Design the rear cover of a narrow control pod on a hand-guided arm. Fitters take it off to reach the small air valves and their tubes.

- The pod is an open channel, 46 mm wide and 210 mm long, with 2 mm walls.
- At each end stands a 6 mm plate with two M3 threads, 15 mm either side of the middle and 3 mm in from the pod's end.
- The operator's hands and sleeves brush past, so nothing may stick out sideways or catch.
- It carries no load beyond a knock or the push of a hand.
- Paper dust should stay out; a tight seal is not needed.
- 240 a year.

A flat cover does the whole job, so it is laser-cut from 2 mm DC01 sheet and needs no folding. It measures 46 × 210 mm, flush with the channel on all sides, and rests on the walls' edges and the end plates. Two millimetres matches the channel's own walls and stays flat between screws that are 204 mm apart.

Four 3.4 mm holes, at ±15 and ±102 mm, line up with the M3 threads and leave 0.2 mm of play all round for the welded ends. There are no screws along the sides, so four screws open the pod. The screws are M3 × 8 button heads, rounded and 1.65 mm high, because the heads of cap screws would stand 3 mm proud and could catch a sleeve.

The corners are rounded to 2 mm, and tumbling takes the edge off the outline before powder coating, because hands pass here all day.

CAD program (OpenSCAD, mm):

```openscad
// Pod lid.

$fn = 96;

CLEAR_3 = 3.4;  // ISO 273 medium
POD_W = 46;
POD_L = 210;
POD_T = 2;
POD_END = 6;
POD_SCREWS = 30;
POD_R = 2;
eps = 0.01;

function grid(x, y) = [for (i = [-1, 1], j = [-1, 1]) [i * x / 2, j * y / 2]];

module holes(points, d, t) {
    for (p = points)
        translate([p[0], p[1], -eps])
            cylinder(d = d, h = t + 2 * eps);
}

POD_LID_SCREWS = grid(POD_SCREWS, POD_L - POD_END);  // M3 x 8 button heads, which catch no sleeve

module lid() {
    difference() {
        linear_extrude(POD_T)
            offset(r = POD_R)
                square([POD_W - 2 * POD_R, POD_L - 2 * POD_R], center = true);
        holes(POD_LID_SCREWS, CLEAR_3, POD_T);
    }
}

lid();
```
